When a hydraulic disc brake opens, this part must pull its ring piston, of 19,100 mm² area, off the brake disc against 0.5 bar left in the return line; while the brake holds 900 N m, it must also keep the piston, which takes half of that, from turning. A fixed boss has twelve M5 threads on a 96 mm circle from 0° and six 5 mm dowels on it from 15°, and the piston has twelve M5 threads on 164 from 15°, inside a rim of 178; backing rings clamp the part flat up to 108 and from 152 across. At rest the piston's ledge stands 0.2 mm above the boss, and it travels 0.25 mm further to clamp, in gear oil; 30 are needed a year.

One flat ring does both jobs: it bends easily along the axis and is stiff about it. It is laser-cut from hardened spring-steel strip, 0.8 mm thick, 176 across with a bore of 84.

The ledge's 0.2 mm dishes the ring, so it pulls from the start. As the piston leaves the brake disc, the 22 mm free span is bent by 0.4 and pulls with about 206,000 x (0.8/22)³ x 408 x 0.4 = 1600 N, against 955 N from 0.5 bar; they balance with the piston 0.16 mm clear. Fully clamped, a plain strip would see 3 x 206,000 x 0.8 x 0.45 / 22² = 460 N/mm²; the ring's inner edge sees somewhat more, which hardened strip bears.

The piston's half of the torque is 450 N m. Friction under the boss's screws holds only 12 x 5,000 x 0.1 x 0.048 = 288, so six holes are reamed to 5.02 for the dowels. The screw holes are 5.5.

CAD program (build123d, mm):

```python
"""Tilt spring disc."""

from math import cos, radians, sin, tan
from typing import NamedTuple
from build123d import *

PX = (1, 0, 0)
PY = (0, 1, 0)
PZ = (0, 0, 1)
NZ = (0, 0, -1)
CUT = Mode.SUBTRACT
STANDING = (Align.CENTER, Align.CENTER, Align.MIN)
G18, G38, UNF34 = 9.73, 16.66, 19.05  # ISO 228 G1/8 and G3/8; 3/4-16 UNF
PITCH = {3: 0.5, 4: 0.7, 5: 0.8, 6: 1, 8: 1.25, 10: 1.5, 12: 1.75, 16: 1.5, 32: 1.5, G18: 0.907, G38: 1.337, UNF34: 1.588}
CLEARANCE = {3: 3.4, 4: 4.5, 5: 5.5, 6: 6.6, 8: 9, 10: 11, 12: 13.5}
COUNTERBORE = {4: 8, 5: 10, 6: 11, 8: 14, 10: 18, 12: 20}


class Holes(NamedTuple):
    """Like holes: their mouths, the drill's way, and a counterbore's (diameter, depth). With a pitch they are tapped."""

    places: list
    along: tuple
    d: float
    depth: float
    pitch: float = 0
    counterbore: tuple = ()
    ream: bool = False  # H7: reamed, or bored
    lead_in: float = 0
    slope: float = 45  # of the lead-in, to the hole's axis


def tapped(places, along, d, depth):
    return Holes(places, along, d, depth, PITCH[d])


def clear(places, along, screw, depth, sunk=0):
    return Holes(places, along, CLEARANCE[screw], depth, counterbore=(COUNTERBORE[screw], sunk) if sunk else ())


def reamed(places, along, d, depth):
    return Holes(places, along, d, depth, ream=True)


def polar(r, angle):
    return r * cos(radians(angle)), r * sin(radians(angle))


def circle(d, n, start=0):
    return [polar(d / 2, start + 360 * k / n) for k in range(n)]


def on(axis, level, points):
    """Points of a face across that axis, as places: X takes (y, z), Y takes (x, z), Z takes (x, y)."""
    return [{"X": (level, u, v), "Y": (u, level, v), "Z": (u, v, level)}[axis] for u, v in points]


def outline(corners):
    with BuildSketch() as sketch:
        Polygon(*[corner[:2] for corner in corners], align=None)
        for u, v, *radius in corners:
            if any(radius):
                fillet(sketch.vertices().sort_by_distance((u, v, 0))[0], radius[0])
    return sketch.sketch


def disc(d, bore=0, at=(0, 0)):
    with BuildSketch() as sketch, Locations(at):
        Circle(d / 2)
        if bore:
            Circle(bore / 2, mode=CUT)
    return sketch.sketch


def prism(axis, section, start, end, mode=Mode.ADD):
    """Extrudes a sketch, or a list of corners, along that axis of the open part."""
    plane, way = {"X": (Plane.YZ.offset(start), PX), "Y": (Plane.XZ.offset(-start), PY), "Z": (Plane.XY.offset(start), PZ)}[axis]
    extrude(plane * (outline(section) if isinstance(section, list) else section), amount=end - start, dir=way, mode=mode)


def drill(*groups):
    """Cuts holes in the open part. The drill goes two pitches deeper than the tap."""
    for holes in groups:
        with Locations(*[Plane(place, z_dir=holes.along) for place in holes.places]):
            Cylinder(holes.d / 2, holes.depth, align=STANDING, mode=CUT)
            if holes.pitch:
                Cylinder(round(holes.d - holes.pitch, 1) / 2, holes.depth + 2 * holes.pitch, align=STANDING, mode=CUT)
            if holes.counterbore:
                Cylinder(holes.counterbore[0] / 2, holes.counterbore[1], align=STANDING, mode=CUT)
            if holes.lead_in:
                Cone(holes.d / 2 + holes.lead_in, holes.d / 2 - holes.lead_in, 2 * holes.lead_in / tan(radians(holes.slope)), align=STANDING, mode=CUT)


TIGHT = 0.01  # pull dowels and hardened pins are m6 in N7 holes, and slide into what comes off them


class Brake(NamedTuple):
    bore: float  # the ring piston runs between the housing's bore and the cover's boss
    boss: float
    rim: float  # inside diameter of the face that pinches the disc
    cover_d: float
    cover_screws: list
    hub_d: float
    hub_screws: list
    shaft_d: float
    torque: float  # N m that it must hold

    @property
    def land(self):
        """The piston rests on the cover within this diameter, and oil gets behind the rest of it."""
        return self.boss + 10

    @property
    def piston_circle(self):
        return self.rim - 2 - BACKING_WIDTH

    @property
    def boss_circle(self):
        return self.piston_circle - 2 * (BACKING_WIDTH + SPRING_SPAN)

    @property
    def boss_screws(self):
        return circle(self.boss_circle, SPRING_SCREWS)

    @property
    def boss_dowels(self):
        return circle(self.boss_circle, BOSS_DOWELS, 180 / SPRING_SCREWS)

    @property
    def ledge(self):
        """Inside diameter of the piston's ledge, on which the spring disc lies."""
        return self.piston_circle - BACKING_WIDTH - 2 * CLAMP_R

    @property
    def piston_screws(self):
        return circle(self.piston_circle, SPRING_SCREWS, 180 / SPRING_SCREWS)

    @property
    def cover_holes(self):
        return clear(on("Z", -BRAKE_COVER_T, self.cover_screws), PZ, 6, BRAKE_COVER_T, sunk=5)

    @property
    def boss_taps(self):
        return tapped(on("Z", PISTON_FRONT, self.boss_screws), NZ, SPRING_SCREW, 7)

    @property
    def boss_dowel_holes(self):
        return reamed(on("Z", PISTON_FRONT, self.boss_dowels), NZ, BOSS_DOWEL_D - TIGHT, BOSS_DOWEL_SUNK + 0.5)

    @property
    def spring_dowel_holes(self):
        return reamed(on("Z", 0, self.boss_dowels), PZ, BOSS_DOWEL_D + 2 * TIGHT, SPRING_T)

    @property
    def piston_taps(self):
        return tapped(on("Z", PISTON_LEDGE, self.piston_screws), NZ, SPRING_SCREW, 7)

    def hub_holes(self, start, end):
        return clear(on("Z", start, self.hub_screws), PZ, 8, end - start)


TILT_BRAKE = Brake(192, 112, 178, 220, circle(206, 12, 15), 112, circle(95, 12), 70, 900)
BRAKE_COVER_T = 12
PISTON_BACK = 8
PISTON_FRONT = 22
SPRING_T = 0.8
SPRING_SPAN = 22
BACKING_WIDTH = 12
CLAMP_R = 1  # on the two edges that it bends over: the inner backing's and the piston's ledge's
SPRING_SCREW, SPRING_SCREWS = 5, 12  # size and count on each ring
BOSS_DOWELS = 6
BOSS_DOWEL_D = 5
BOSS_DOWEL_SUNK = 7
SPRING_PRELOAD = 0.2  # the piston's ledge stands this far above the boss, and dishes the flat spring disc
PISTON_LEDGE = PISTON_FRONT + SPRING_PRELOAD - PISTON_BACK
brake = TILT_BRAKE

with BuildPart() as spring:
    prism("Z", disc(brake.piston_circle + BACKING_WIDTH, brake.boss_circle - BACKING_WIDTH), 0, SPRING_T)
    drill(clear(on("Z", 0, brake.boss_screws + brake.piston_screws), PZ, SPRING_SCREW, SPRING_T), brake.spring_dowel_holes)

result = spring.part
```
